- Strengthens the place where a hinge tab of an aileron or elevator is bonded through a thin rear spar.
- The spar is 4 mm thick; its front face lies 16 mm ahead of the hinge axis, and the block is bonded there.
- The tab is 7 mm high and 3 mm thick and reaches 24 mm ahead of the hinge axis.
- Between the skins there are at least 19 mm of height at the spar. Neighbouring tabs are as close as 32 mm.
- Two tabs share each surface. A stalled servo pulls with 125 N, so each tab may see about 63 N fore and aft.
- Dry, closed space; never reached again after assembly.
- 400 a year, one pattern for every place.

All that is wanted is more glue length on the tab. Through the spar alone the tab is held over 4 mm; a second 4 mm layer doubles that. With a 20 mm perimeter, the bond grows to 160 mm², and 63 N loads it with only 0.4 MPa.

Birch plywood bonds well to the spar and is laser-cut flat, which suits 400 small pieces a year.

The block is 20 mm long and 18 mm high. The height fits between the skins at the tightest place, so one pattern serves ailerons and elevators. The length leaves 12 mm between neighbours 32 mm apart. The slot is 3.2 × 7.2 mm, which gives the glue 0.1 mm on every side of the tab. The tab's end stands 4 mm proud of the block.

The model, in FreeCAD:

```python
"""Tab block. Doubles a rear spar where a hinge tab is bonded in. x along the hinge, z forward from the spar's front face, 16 ahead of the hinge axis"""

import FreeCAD as App
import Part
from FreeCAD import Vector

PLY = 4
TAB_W = 7
TAB_T = 3

length = (-10, 10, 9)
tabs = [0]

x0, x1, y1 = length
part = Part.makeBox(x1 - x0, 2 * y1, PLY, Vector(x0, -y1, 0))

slot_t = TAB_T + 0.2
slot_w = TAB_W + 0.2
for x in tabs:
    slot = Part.makeBox(slot_t, slot_w, PLY + 2, Vector(x - slot_t / 2, -slot_w / 2, -1))
    part = part.cut(slot)

result = part
Part.show(result)
```
